Tissue baskets in a sealed chamber are rocked from below by this shaft, which then carries at most 4 Nm in either direction and the baskets' weight. Counting heights from the chamber floor, it runs in two bearings of 12 mm bore, at +4 to +10 and −42 to −36 mm, and through a lip seal for a 16 mm shaft at +13.5 to +18.5, into which it is lowered from above; a stirring plate lies on its top at +20, with two countersunk M3 screws 3.6 mm either side of the axis. At the bottom a coupling of 12 mm bore begins at −48, has an M5 set screw at −53, and is filled by the motor's shaft up to −58; solvents, formalin and wax at up to 65 °C wet the top, and 600 shafts are needed a year.

The shaft has two diameters: 12 mm for bearings and coupling, and a 16 mm head for the seal. The step between them, at +10 mm, rests on the upper bearing and carries the baskets' weight. A lead-in, 2 mm long and 1 mm deep, opens the seal's lip as the head is lowered in. It starts at the 14 mm that lip seals for a 16 mm shaft call for; a lead-in only 0.6 mm deep would start at 14.8 mm, 0.8 mm more, and its edge could catch and damage the lip. It ends at +12 mm, 1.5 mm below the seal, and leaves a step 1 mm wide on the bearing's inner ring.

Stainless 316 withstands the liquids above the seal. The piece is turned between collet and centre, so the seal face and both bearing seats share one axis, and is then passivated.

It ends at −57.5 mm, 0.5 mm above the motor's shaft. An 8.5 mm long flat, 1 mm deep, gives the set screw a face to bear on, so the drive doesn't rely on friction alone. Taken as an 11 mm round there, the shaft sees 16 x 4,000 / (π x 11³) = 15 MPa.

The two M3 threads are 6 mm deep. Each screw carries 4,000 / 7.2 = 556 N, and 2.9 mm of metal remains outside its thread.

The model, in build123d:

```python
"""Drive shaft."""

from math import radians, tan
from build123d import *

DOWN = (0, 0, -1)
UP = (0, 0, 1)
CUT = Mode.SUBTRACT
ON_END = (Align.CENTER, Align.CENTER, Align.MIN)
BEARING, BEARING_Z = (12, 24, 6), (4, -42)
SHAFT_HEAD, SHAFT_END, FLAT, FLAT_L = 16, -57.5, 5, 8.5
AGITATOR_Z = 20
AGITATOR_SCREWS = [(-3.6, 0), (3.6, 0)]


def facing(point, axis):
    return Plane(point, z_dir=axis).location


def block(a, b, mode=Mode.ADD):
    """A box between two corners."""
    with Locations((Vector(a) + Vector(b)) / 2):
        Box(*(abs(q - p) for p, q in zip(a, b)), mode=mode)


def pegs(points, d, length, axis=UP, mode=Mode.ADD, draft=0):
    """Cylinders that start at the points and run along the axis; with draft they widen that way."""
    with Locations(*[facing(p, axis) for p in points]):
        if draft:
            Cone(d / 2, d / 2 + length * tan(radians(draft)), length, align=ON_END, mode=mode)
        else:
            Cylinder(d / 2, length, align=ON_END, mode=mode)


def turned(profile):
    """The solid that a closed outline of (radius, height) sweeps about Z; a third number is the radius of the arc that leads there."""
    with BuildPart() as p:
        with BuildSketch(Plane.XZ):
            with BuildLine():
                for a, b in zip(profile, profile[1:] + profile[:1]):
                    RadiusArc(a[:2], b[:2], -b[2]) if len(b) > 2 else Line(a[:2], b)
            make_face()
        revolve(axis=Axis.Z)
    return p.part


SHOULDER_Z = BEARING_Z[0] + BEARING[2]
SHAFT_OUTSIDE = [(BEARING[0] / 2 - 0.5, SHAFT_END), (BEARING[0] / 2, SHAFT_END + 1), (BEARING[0] / 2, SHOULDER_Z), (SHAFT_HEAD / 2 - 1, SHOULDER_Z), (SHAFT_HEAD / 2, SHOULDER_Z + 2), (SHAFT_HEAD / 2, AGITATOR_Z)]  # the head's lead-in starts at 14, to open the seal's lip

with BuildPart() as p:
    add(turned([(0, SHAFT_END), *SHAFT_OUTSIDE, (0, AGITATOR_Z)]))
    block((-FLAT, -6, SHAFT_END), (-7, 6, SHAFT_END + FLAT_L), CUT)
    pegs([(*at, AGITATOR_Z) for at in AGITATOR_SCREWS], 3, 6, DOWN, CUT)  # M3
    pegs([(*at, AGITATOR_Z) for at in AGITATOR_SCREWS], 2.5, 7.5, DOWN, CUT)

result = p.part
```
